- Two of these hold a small brake above a motor and centre it on the motor's shaft within 0.1 mm.
- Datum: top of the motor plate, steel, 4 mm thick. It has reamed Ø6 holes 28 mm either side of the shaft.
- The brake's plate is 9.5 mm thick, with the same Ø6 holes. Its underside must stand 15 mm above the datum.
- Between the plates runs a belt pulley with flanges of Ø38. One post stands inside the belt's loop, where a body up to Ø16 has room.
- Brake torque 0.5 N m.
- Either plate must come off without the other.
- 2,400 a year, dry and indoors.

The load is small: 0.5 N m on two posts 56 mm apart is 9 N each. Accuracy decides the shape, so I turn the post from 6061 bar, with both spigots true to one axis.

- The body is Ø11 and 15 long between its shoulders. It clears the pulley's flange by 28 − 5.5 − 19 = 3.5 mm and fits inside the belt.
- A spigot of Ø5.98 × 3 at each end enters the reamed Ø6 holes. The spigots place the brake, and the screws only clamp.
- Each end has its own M4 thread, 8.5 deep, so either plate can be removed alone. The thread leaves 1 mm of wall in the spigot, and that wall carries the pull on the threads inside it. An M4 screw at 3 N m pulls about 3 / (0.2 × 0.004) = 3,750 N. With 5.5 mm of thread engaged, 3 mm of it in the spigot, some 2,050 N falls on 15.5 mm². That is 130 MPa against a yield of 240, which leaves room for the larger share that the first threads take.
- Both ends are alike, so the post can't be fitted upside down.

CAD program (build123d, mm):

```python
"""Brake post."""

import math
from build123d import *

PITCH = {3: 0.5, 4: 0.7, 5: 0.8, 6: 1, 8: 1.25}
SLIP = 0.02
BRAKE_POST_D = 11
BRAKE_POST_L = 15
BRAKE_SPIGOT = (6, 3)
BRAKE_POST_THREAD = 8.5
UP = (Align.CENTER, Align.CENTER, Align.MIN)


def rounds(spots, d, start, end, mode=Mode.ADD):
    with Locations(*[(x, y, min(start, end)) for x, y in spots]):
        Cylinder(d / 2, abs(end - start), align=UP, mode=mode)


def holes(spots, d, start, end):
    rounds(spots, d, start, end, Mode.SUBTRACT)


def tapped(spots, size, face, depth):
    """Threads from a face (upward if depth is positive), with three pitches of core hole beyond. In this post the two core holes meet."""
    holes(spots, size, face, face + depth)
    holes(spots, size - PITCH[size], face, face + depth + math.copysign(3 * PITCH[size], depth))


def turned(*profile):
    """A solid of revolution from (radius, z) corners."""
    with BuildPart() as part:
        with BuildSketch(Plane.XZ):
            Polygon(*profile, align=None)
        revolve(axis=Axis.Z)
    return part.part


def brake_post_outside():
    (d, length), body, c = BRAKE_SPIGOT, BRAKE_POST_D / 2, 0.3
    spigot, top = (d - SLIP) / 2, BRAKE_POST_L + length
    return [(spigot - c, -length), (spigot, c - length), (spigot, 0), (body, 0), (body, BRAKE_POST_L), (spigot, BRAKE_POST_L), (spigot, top - c), (spigot - c, top)]


outside = brake_post_outside()
low, high = outside[0][1], outside[-1][1]
with BuildPart() as post:
    add(turned((0, low), *outside, (0, high)))
    tapped([(0, 0)], 4, low, BRAKE_POST_THREAD)
    tapped([(0, 0)], 4, high, -BRAKE_POST_THREAD)

result = post.part
```
